- Carries 8.7 A at 230 V from a 1.5 mm² stranded core to a 3 mm round pin, in an outdoor plug.
- Datum: the seat in the plastic carrier, forward positive.
- Carrier: a bore of about 4.27 mm runs from 0 to 3.2 mm. Beyond it the bore is at least 4.5 mm, up to the front face at 14.5 mm. Behind the seat lies a 5.4 mm well.
- A retainer presses on the contact's back 1.2 mm behind the seat, round a 3.2 mm hole through which the rear end passes.
- The pin must be held with steady pressure, and pulled out by hand.
- It is joined to the core before it goes into the carrier, without solder.
- -40 to 65 °C, damp air; must not corrode against a tinned pin.
- 600,000 a year, three in each plug.

The contact has to be a spring and a conductor at once, which points to phosphor bronze. At 600,000 a year it is cold-headed from wire, then slit and tinned. Between heading and slitting, the wider bore behind the mouth is turned out with a small boring tool, since no punch could be drawn back out of it.

Two crossed 0.6 mm slits make four fingers 7.9 mm long. Their mouth is 2.85 mm, so a 3 mm pin spreads each by 0.075 mm. Behind a 1.4 mm land the bore opens to 3.2 mm: the pin rubs only at the mouth and the thinner fingers bend more easily. There about 3.6 mm² of metal remains, or 2.4 A/mm². Spread, the fingers measure 4.15 mm and stay free in the carrier.

A 4.3 mm shank presses into the 4.27 mm bore. The 5.2 mm flange, 1.2 mm thick, sits between seat and retainer and takes the push and pull of mating. The rear barrel, 3 mm outside with a 1.9 mm bore, is crimped on the core.

The part in FreeCAD (millimetres):

```python
"""AC socket contact."""

import FreeCAD as App
import Part
from FreeCAD import Vector

CONTACT_FLANGE = 1.2
SHANK_LENGTH = 3.2
CRIMP_LENGTH = 5.3
CONTACT_EDGE = 0.2
SLIT, SOCKET_LAND, SOCKET_RAMP, FIT = 0.6, 1.4, 0.8, 0.2
D, LENGTH, SHANK, FLANGE = 4, 12, 4.3, 5.2
CRIMP, CRIMP_BORE = 3, 1.9
PIN, MOUTH, RELIEF, DEPTH = 3, 2.85, 7, 8.5


def turned(*profile):
    """A body of revolution about z, from corners (diameter, z)."""
    points = [Vector(d / 2, 0, z) for d, z in profile]
    outline = Part.makePolygon(points + points[:1])
    return Part.Face(outline).revolve(Vector(0, 0, 0), Vector(0, 0, 1), 360)


def contact_profile():
    """(diameter, z) corners. The flange seats at z = 0, with the crimp barrel behind it and the shank before it. The shank's knurl stands 0.1 prouder and is not drawn."""
    back, edge = -CONTACT_FLANGE - CRIMP_LENGTH, CONTACT_EDGE
    rear = [(0, -CONTACT_FLANGE), (CRIMP_BORE, -CONTACT_FLANGE - edge), (CRIMP_BORE, back), (CRIMP, back), (CRIMP, -CONTACT_FLANGE)]
    flange = [(FLANGE - 2 * edge, -CONTACT_FLANGE), (FLANGE, edge - CONTACT_FLANGE), (FLANGE, -edge), (FLANGE - 2 * edge, 0)]
    shank = [(SHANK, 0), (SHANK, SHANK_LENGTH - (SHANK - D) / 2), (D, SHANK_LENGTH)]
    land, end, floor = LENGTH - SOCKET_LAND, LENGTH - RELIEF, LENGTH - DEPTH
    relief = [(MOUTH, land), (PIN + FIT, land - SOCKET_RAMP), (PIN + FIT, end + 2 * edge), (MOUTH, end)]
    tip = [(D, LENGTH), (MOUTH + 2 * edge, LENGTH), (MOUTH, LENGTH - 2 * edge), *relief,
           (MOUTH, floor + edge), (0, floor)]
    return rear + flange + shank + tip


body = turned(*contact_profile())

slit_floor = LENGTH - DEPTH + SLIT
slit_x = Part.makeBox(FLANGE, SLIT, DEPTH, Vector(-FLANGE / 2, -SLIT / 2, slit_floor))
slit_y = Part.makeBox(SLIT, FLANGE, DEPTH, Vector(-SLIT / 2, -FLANGE / 2, slit_floor))

result = body.cut(slit_x.fuse(slit_y)).removeSplitter()
Part.show(result)
```
